Our small flying wing needs a central fin at its tail to help hold its heading. Datum: x aft from a point 12 ahead of the fuselage's nose, z up from the belly, mm.

The fuselage ends at x = 340, and its top is at z 68 at x 295. It has an upright slot on the centre line, 1.8 wide, from x 290 to its tail, with its floor at z 22. A cross hole for a screw of about 3 mm passes the slot at x 328, z 50.

We want at least 65 cm² of side area behind the fuselage. The carrying case ends at x 530. A side gust at 20 m/s pushes with about 2 N, centred some 65 behind the fuselage's end. Students will break a few and must be able to cut spares. Fifty a year, plus those spares.

A flat fin can be cut from sheet in minutes, spares included, so I mill it from 1.5 mm ABS on a small router. Students must not laser the spares: ABS melts and burns under the beam and gives off poisonous fumes, hydrogen cyanide among them. Where there is no router, a fretsaw and a file will do. The slot then leaves 0.15 mm of glue on each side.

The root fills the slot from x 290 and rests on its floor at z 22. A screw through a 3.2 mm hole at x 328, z 50 pins it while the glue sets and holds it if the glue lets go.

Behind the fuselage the fin sweeps up and back to x 447 and z 125. That gives about 74 cm² of side area well aft, where it turns the wing best, and still leaves 80 mm in the case.

The gust bends it where it leaves the fuselage: 2 N × 65 mm over a section about 60 mm high and 1.5 mm thick makes 6 MPa, which is low for ABS. The outer corners are rounded.

The model, in CadQuery:

```python
"""Fin, drawn lying flat: x is the brief's x, y is the brief's z, and the thickness runs up from z = 0."""

import cadquery as cq

FIN_T, FIN_SLOT_X, FIN_SLOT_Z, FIN_SCREW = 1.5, 290, 22, (328, -10, 50)
FIN = [(FIN_SLOT_X, FIN_SLOT_Z, 0), (350, FIN_SLOT_Z, 0), (425, 37, 4), (448, 125, 2), (403, 125, 5), (368, 88, 60), (FIN_SLOT_X, 71, 0)]


fin = (
    cq.Workplane("XY")
    .polyline([c[:2] for c in FIN])
    .close()
    .pushPoints([FIN_SCREW[::2]])
    .circle(3.2 / 2)
    .extrude(FIN_T)
)

for x, y, r in FIN:
    if r:
        corner = cq.selectors.NearestToPointSelector((x, y, FIN_T / 2))
        fin = fin.edges("|Z").edges(corner).fillet(r)

result = fin
```
